Design the body of a palletizing robot's wrist, which a tie rod keeps level. It travels at the arm's end, so weight counts. Datum: the pivot axis at mid-width; x forward, z up, y across.

- Pivot: a 17 mm shaft through the forearm's 68 mm wide knuckle. Bearings 17 × 35 × 10 sit with their inner faces at y = ±50.
- Gear unit: axis at x = 100, hanging from z = −25; pilot 72, flange 94, eight M5 on 83.
- Motor: same axis, standing on z = 4; 60 mm square, pilot 50, four M5 on 70.
- Rod pin: at x = 130.2, z = 109.3; 14 mm seat and M10 thread, against a face at y = −62. The rod runs at y = −98.
- Small fittings: a cap over each bearing, four M3 on 42; a clip for the motor's leads, M4 at x = 48, y = 43, z = 28; a 5 mm reamed hole in the underside at x = 44, y = 0, for the gauge that sets the tool flange's zero.

The rod's force is 0.4 kN at rest. For a jammed tool allow 2.4 kN, 30° above level. Indoors, 400 a year.

One light body has to join a fork, a drive seat and a tall horn. I sand-cast it in A356, heat-treated to T6; 400 a year doesn't call for a metal die.

The fork is 74 mm wide inside, 3 mm clear of the knuckle on each side. Bosses out to y = ±68 take the bearings in 35 H7 bores. The gear unit's and the motor's pilots are both bored from below in one set-up, so they share an axis. The motor drops in from above.

The horn grows out of the near side wall. The jammed rod pulls 57 mm beside that wall's middle, and 2.4 kN × 57 mm = 137 N·m partly bends the wall and partly twists it. It is weakest just below the pin's boss. About 80 mm up, the wall is 57 mm wide and 13.8 mm thick after draft, so it sees nearly 80 MPa from both together, about half the alloy's yield of 165 MPa. That is why this wall is cast 17 mm thick at its foot when the other side has 12. Milling the motor's seat undercuts it by 4 mm up to z = 10, but there the wall is 149 mm long, and the 13 mm left are stressed less than the wall higher up. An R10 blend leads it into the pin's boss. The far wall carries nothing up there and falls away.

The model, in CadQuery:

```python
"""Wrist housing."""

import math
import cadquery as cq

WRIST_L = 100
FRONT_THROW, FRONT_ANGLE = 170, 40  # from the pivot to the rod's pin: distance, and angle above level
PITCH = {3: 0.5, 4: 0.7, 5: 0.8}
STOCK = 3  # machining stock on the castings
DRAFT, BLEND = 1.2, 2.5
LEAD_IN = 0.5
REAM_STOCK = 0.25  # a reamed hole is drilled this much smaller
ZERO_PIN, ZERO_DEPTH = 5, 10  # reamed hole for a two-pin gauge, which sets the tool flange at zero; its other pin goes into the flange
J4_MOTOR_PILOT, J4_MOTOR_PCD = 50, 70
MOTOR_RECESS_W = 2.1
MOTOR_RECESS_H = 1.2
WAVE_OD = 94
WAVE_BODY = 72
WAVE_SPIGOT_L = 8
WAVE_PCD = 83
WAVE_SCREWS = 8
WRIST_HALF, WRIST_FRONT, WRIST_WALL, WRIST_UNDER, WRIST_FLOOR, WAVE_FACE = 49, 149, 17, -14, 4, -25
PIVOT_BOSS_D, PIVOT_BOSS_Y, PIVOT_INNER_Y = 50, 68, 37
PIVOT_BEARING = (17, 35, 10)  # 6003-2RS
HORN_D, HORN_Y, HORN_INNER_Y, HORN_BLEND = 38, -62, -32, 10
WRIST_HOLES = [(24, 19), (31, 4)]  # spare threads beside the near pivot boss
WRIST_ZERO_R = 56
WRIST_CLIP_AT, WRIST_CLIP_Z = (48, 43), 28
PIVOT_CAP_PCD = 42
EYE_BORE = 14
PIN_PILOT = 8
PIN_THREAD = 10


def polar(radius, angle):
    return radius * math.cos(math.radians(angle)), radius * math.sin(math.radians(angle))


def ring(pcd, count, start=0):
    return [polar(pcd / 2, start + 360 * k / count) for k in range(count)]


def turned(outline):
    """A solid of revolution about z through points (r, z)."""
    return cq.Workplane("XZ").polyline(outline).close().revolve(360, (0, 0), (0, 1))


def round_y(d, y0, y1, at=(0, 0)):
    return cq.Workplane("XZ", origin=(at[0], y1, at[1])).circle(d / 2).extrude(y1 - y0)


# What the holes take away, z out of the metal
def plain(d, deep):
    return turned([(0, 0), (d / 2, 0), (d / 2, -deep), (0, -deep)])


def fit(d, deep):
    r = d / 2
    return turned([(0, 0), (r + LEAD_IN, 0), (r, -LEAD_IN), (r, -deep), (0, -deep)])


def dowel(d, deep):
    r = d / 2
    core = r - REAM_STOCK / 2
    return turned([(0, 0), (r + LEAD_IN, 0), (r, -LEAD_IN), (r, -deep), (core, -deep), (core, -deep - 1), (0, -deep - 1 - 0.36 * core)])


def tap(d, deep):
    r, pitch = d / 2, PITCH[d]
    core, floor = r - pitch / 2, deep + 3 * pitch
    return turned([(0, 0), (r, 0), (r, -deep), (core, -deep), (core, -floor), (0, -floor - 0.36 * core)])


FRONT_PIN = polar(FRONT_THROW, FRONT_ANGLE)
PIVOT_BORE_L, WAVE_SEAT_L = PIVOT_BOSS_Y - PIVOT_INNER_Y, WAVE_SPIGOT_L + 4

plan = (
    cq.Sketch()
    .push([(WRIST_FRONT / 2, 0)])
    .rect(WRIST_FRONT, 2 * WRIST_HALF)
    .reset()
    .vertices(">X")
    .fillet(18)
)
wrist = (
    cq.Workplane("XY")
    .placeSketch(plan)
    .extrude(FRONT_PIN[1] + HORN_D, taper=DRAFT)
    .union(cq.Workplane("XY").placeSketch(plan).extrude(WRIST_UNDER, taper=DRAFT))
    .faces("<Z")
    .edges()
    .fillet(2)
)

# the horn's boss, blended into the walls
wrist = (
    wrist.union(round_y(HORN_D, HORN_Y - STOCK, -HORN_Y, FRONT_PIN))
    .edges(
        cq.selectors.BoxSelector(
            (FRONT_PIN[0] - 25, -55, FRONT_PIN[1] - 25),
            (FRONT_PIN[0] + 25, 55, FRONT_PIN[1] + 25),
            boundingbox=True,
        )
    )
    .fillet(HORN_BLEND)
)
wrist = wrist.cut(
    cq.Workplane("XY", origin=(WRIST_FRONT / 2, 0, FRONT_PIN[1])).box(300, 200, 60, centered=(True, True, False))
)

# the horn sweeps up from the pivot
sweep_up = (
    cq.Workplane("XZ", origin=(0, 80, 0))
    .moveTo(-5, 18)
    .spline([(24, 27), (55, 42), (80, 65), (100, 97), (110, 112)], includeCurrent=True)
    .lineTo(-5, 112)
    .close()
    .extrude(160)
)
# and the front wall falls away to the far side
fall = (
    cq.Workplane("YZ", origin=(-5, 0, 0))
    .moveTo(-33, 112)
    .spline([(-30, 84), (-20, 58), (0, 35), (25, 22), (52, 18)], includeCurrent=True)
    .lineTo(80, 18)
    .lineTo(80, 112)
    .close()
    .extrude(160)
)
wrist = wrist.cut(sweep_up).cut(fall)

# pivot bosses and the gear unit's flange
wrist = wrist.union(round_y(PIVOT_BOSS_D, -PIVOT_BOSS_Y - STOCK, PIVOT_BOSS_Y + STOCK))
wrist = wrist.union(
    turned(
        [
            (0, WRIST_UNDER + 3),
            (WAVE_OD / 2 + 1, WRIST_UNDER + 3),
            (WAVE_OD / 2 + 0.4, WAVE_FACE - STOCK),
            (0, WAVE_FACE - STOCK),
        ]
    ).translate((WRIST_L, 0, 0))
)

# room for the motor, narrower where the wall carries the horn
front = WRIST_FRONT - WRIST_WALL
room = (
    cq.Sketch()
    .polygon(
        [
            (-50, -PIVOT_INNER_Y),
            (58, -PIVOT_INNER_Y),
            (70, HORN_INNER_Y),
            (front, HORN_INNER_Y),
            (front, PIVOT_INNER_Y),
            (-50, PIVOT_INNER_Y),
            (-50, -PIVOT_INNER_Y),
        ]
    )
    .vertices()
    .fillet(8)
)
# and the fork for the forearm's knuckle
fork = cq.Sketch().rect(72, 2 * PIVOT_INNER_Y).vertices().fillet(8)
rough_floor = cq.Workplane("XY", origin=(0, 0, WRIST_FLOOR + 1.5))
wrist = wrist.cut(rough_floor.placeSketch(room).extrude(120, taper=-DRAFT))
wrist = wrist.cut(rough_floor.placeSketch(fork).extrude(-40, taper=-DRAFT))

wrist = wrist.union(round_y(HORN_D, HORN_Y - STOCK, HORN_INNER_Y, FRONT_PIN))

# the near pivot boss runs into the wall, above and below the parting line
wrist = wrist.edges(
    cq.selectors.BoxSelector(
        (0, -WRIST_HALF - 1, WRIST_UNDER - 1),
        (PIVOT_BOSS_D / 2 + 1, -WRIST_HALF + 0.8, PIVOT_BOSS_D / 2 + 1),
        boundingbox=True,
    )
).fillet(BLEND)

# boss for the lead clip
wrist = wrist.union(
    turned([(0, 12), (5.4, 12), (5, WRIST_CLIP_Z), (0, WRIST_CLIP_Z)]).translate((*WRIST_CLIP_AT, 0))
)

# gear unit: face, seat, motor seat, screws
gear = cq.Workplane(cq.Plane(origin=(WRIST_L, 0, WAVE_FACE), xDir=(1, 0, 0), normal=(0, 0, -1)))
wrist = (
    wrist.cut(gear.circle(WAVE_OD / 2 + 3).extrude(STOCK))
    .cut(gear.eachpoint(fit(WAVE_BODY, WAVE_SEAT_L), True))
    .cut(gear.eachpoint(fit(J4_MOTOR_PILOT, WRIST_FLOOR - WAVE_FACE + STOCK), True))
    .cut(gear.pushPoints(ring(WAVE_PCD, WAVE_SCREWS, 180 / WAVE_SCREWS)).eachpoint(tap(5, 11), True))
)

# flange zero hole
under = cq.Workplane(cq.Plane(origin=(WRIST_L - WRIST_ZERO_R, 0, WRIST_UNDER), xDir=(1, 0, 0), normal=(0, 0, -1)))
wrist = wrist.cut(under.eachpoint(dowel(ZERO_PIN, ZERO_DEPTH), True))

# pivot bosses: face, bearing seat, cap screws
for boss in (
    cq.Workplane("XZ", origin=(0, -PIVOT_BOSS_Y, 0)),
    cq.Workplane("ZX", origin=(0, PIVOT_BOSS_Y, 0)),
):
    wrist = (
        wrist.cut(boss.circle(PIVOT_BOSS_D / 2 + 2).extrude(STOCK))
        .cut(boss.eachpoint(fit(PIVOT_BEARING[1], PIVOT_BORE_L + 1), True))
        .cut(boss.pushPoints(ring(PIVOT_CAP_PCD, 4)).eachpoint(tap(3, 7), True))
    )

# spare threads
wrist = wrist.cut(
    cq.Workplane("XZ", origin=(0, -WRIST_HALF, 0)).pushPoints(WRIST_HOLES).eachpoint(tap(3, 6), True)
)

# horn: face, pin seat, pin thread
horn = cq.Workplane("XZ", origin=(FRONT_PIN[0], HORN_Y, FRONT_PIN[1]))
wrist = (
    wrist.cut(horn.circle(HORN_D / 2 + 2).extrude(STOCK))
    .cut(horn.eachpoint(fit(EYE_BORE, PIN_PILOT + 1), True))
    .cut(horn.eachpoint(plain(PIN_THREAD, HORN_INNER_Y - HORN_Y), True))
)

# motor: face, ring, screws
motor = cq.Workplane("XY", origin=(WRIST_L, 0, WRIST_FLOOR))
wrist = (
    wrist.cut(motor.box(72, 72, 6, centered=(True, True, False)).edges("|Z").fillet(23))
    .cut(motor.eachpoint(plain(J4_MOTOR_PILOT + 2 * MOTOR_RECESS_W, MOTOR_RECESS_H), True))
    .cut(motor.pushPoints(ring(J4_MOTOR_PCD, 4, 45)).eachpoint(tap(5, 11), True))
)

# lead clip screw
wrist = wrist.cut(tap(4, 9).translate((*WRIST_CLIP_AT, WRIST_CLIP_Z)))

result = wrist
```
